This rod leaves the back of an air cylinder and carries an adjustable stop. Each cylinder has one; 12,000 a year are built.

Positions run from the face that bears on the piston, outward:
- Inward, the piston is 24 mm thick with a 12 mm bore. Behind it the other rod is tapped M12x1.25, 20 mm deep. The joint is tightened to 25 Nm, with both rods held, and must centre this one.
- The rod runs in a 20 mm bush and wiper seal. The cover ends at 51 with this rod out, and at 101.5 with it drawn in.
- The stop is 46 mm long, its last 11 mm threaded M16x1.5, the rest bored 21. Its front end must be set anywhere from 76 to 101.5, and the rod must halt it at 76. An 8 mm nut locks it.
- Pull: 2.8 kN.

The stop's thread starts 35 mm behind its front end, so a shoulder at 76 + 35 = 111 mm halts it at the shortest setting. The M16x1.5 thread runs from there to 157 mm. At the longest setting stop and nut end at 155.5 mm, which leaves 1.5 mm.

Four flats, 17 mm across, just ahead of the shoulder hold the rod for tightening. They stay outside the cover even with the rod drawn in.

The stud is 41 mm long: 24 through the piston and 17 into the other rod. Its 11.96 mm shank centres the rod. The relief at its thread is 10.2 mm across; the joint's 10.4 kN puts 127 MPa on it. C45 is turned, ground and hard chromed for the bush and seal.

CAD program (build123d, mm):

```python
"""Rear rod."""

from math import radians, tan
from build123d import *

STROKE = 50
TUBE_L = 91
BREAK, FINE_BREAK = 0.5, 0.3  # chamfers of edges
RAMP = tan(radians(30))  # slope of the lead-ins that a chamfer mill cuts
COVER_T = 27.5
BOSS_H = 15
BOSS_Z = COVER_T + BOSS_H
SPIGOT_L = 8.5
PISTON_W = TUBE_L - 2 * SPIGOT_L - STROKE
ROD_D, ROD_PLAY = 20, 0.07  # the polished chrome adds 0.04, which brings the rod to f7
ROD_M = 16
TIP_CHAMFER = 1.2
RELIEF_D, RELIEF_W, ROD_LEAD_D, ROD_LEAD_L = 13.8, 2.5, 18.4, 1.5
ROD_FLATS, ROD_FLATS_L, ROD_NECK = 17, 7, 10  # the neck stays outside the boss at the end of the stroke
SHOULDER_Z = SPIGOT_L + BOSS_Z + STROKE + ROD_NECK
STUD_M = 12
STUD_L = 41
STUD_PLAY = 0.04
STUD_RELIEF_D = 10.2
STUD_CHAMFER = 1
NUT_T = 8
SLEEVE_L = 41.5
PAD_T = 4.5
TIP_PROUD = 2
REAR_ROD_L = SPIGOT_L + BOSS_Z + STROKE + PAD_T + SLEEVE_L + NUT_T + TIP_PROUD


def turned(*profile):
    """A body of revolution about z, from (diameter, z) corners."""
    with BuildPart() as body:
        with BuildSketch(Plane.XZ):
            with BuildLine():
                Polyline([(d / 2, z) for d, z in profile], close=True)
            make_face()
        revolve(axis=Axis.Z)
    return body.part


def ring(inner, outer, z, width):
    return turned((inner, z), (outer, z), (outer, z + width), (inner, z + width))


def rod_blank(length):
    """Ground bar with the M16 thread, its relief and four spanner flats. A cone and four ramps lead the rod seal over them."""
    d = ROD_D - ROD_PLAY
    with BuildPart() as rod:
        add(turned((0, 0), (d - 2 * FINE_BREAK, 0), (d, FINE_BREAK), (d, SHOULDER_Z - ROD_LEAD_L), (ROD_LEAD_D, SHOULDER_Z),
                   (ROD_M, SHOULDER_Z), (ROD_M, length), (0, length)))
        chamfer(edges().sort_by(Axis.Z)[-1], TIP_CHAMFER)
        add(ring(RELIEF_D, ROD_D, SHOULDER_Z, RELIEF_W), mode=Mode.SUBTRACT)
        end = SHOULDER_Z - ROD_FLATS_L
        for angle in range(0, 360, 90):
            with BuildSketch(Plane.XZ.rotated((0, 0, angle))):
                Polygon((ROD_FLATS / 2, SHOULDER_Z), (ROD_FLATS / 2, end), (ROD_LEAD_D / 2, end),
                        (ROD_D / 2, end - (ROD_D - ROD_LEAD_D) / 2 / RAMP), (ROD_D / 2, SHOULDER_Z), align=None)
            extrude(amount=ROD_D / 2, both=True, mode=Mode.SUBTRACT)
    return rod.part


with BuildPart() as rod:
    add(rod_blank(REAR_ROD_L))  # its flats lie inside the sleeve
    add(ring(0, STUD_M - STUD_PLAY, -PISTON_W, PISTON_W))
    add(ring(0, STUD_M, -STUD_L, STUD_L - PISTON_W + BREAK))
    chamfer(edges().sort_by(Axis.Z)[0], STUD_CHAMFER)
    add(ring(STUD_RELIEF_D, ROD_D, BREAK - PISTON_W, RELIEF_W), mode=Mode.SUBTRACT)

result = rod.part
```
